Two of these, one on each side of a switchgear rack, hold a clear safety panel in front of live 400 V bars. From the inner face of the rack's steel side and the top of the breaker shelf, the panel's M6 screws are 44 in, at heights 110 and 710; the panel runs from the shelf up to 820, and a lip along the rack's front edge reaches 32 in and must not block a tool that comes straight from the front. The panel weighs 2 kg and may be leaned on with 100 N; it is indoors, and 400 rails are needed a year.

The screws have to stand 44 in from the rack's side so that a socket passes the front lip. The rail is therefore a flat strip that reaches out from the side: 55 wide, with 11 left between each hole's centre and the free edge.

A thickness of 6 gives an M6 thread six full turns in the plate itself, with no nut to hold behind a panel that guards live bars. The 100 N is trivial for it.

At 700 long it backs most of the panel's height and runs 50 past each screw. The holes are symmetrical about the middle, so one part, turned end for end, serves both sides.

It is laser cut from S235, tapped, welded to the rack's side and coated with it.

The model, in CadQuery:

```python
"""Shroud rail, as it stands on the right of the rack, seen from the front.

The origin is the middle of its rear face, 410 above the breaker shelf; y points up and z to the front.
The edge at x = 27.5 is welded to the rack's side.
"""

import cadquery as cq

STOUT = 3
RACK_W = 620
RACK_IN = RACK_W - 2 * STOUT
SHROUD_RAIL = (55, 700, 6)
SHROUD_BOLTS = (526, 600)


def about(size, middle=0):
    return middle - size / 2, middle + size / 2


def grid(xs, ys):
    return [(x, y) for x in xs for y in ys]


def flat(wide, high, thick, hole, at):
    """A plain plate or flat bar standing on z = 0."""
    return (
        cq.Workplane("XY")
        .rect(wide, high)
        .extrude(thick)
        .pushPoints(at)
        .circle(hole / 2)
        .cutThruAll()
    )


result = flat(*SHROUD_RAIL, 6, grid([(SHROUD_BOLTS[0] - RACK_IN + SHROUD_RAIL[0]) / 2], about(SHROUD_BOLTS[1])))
```
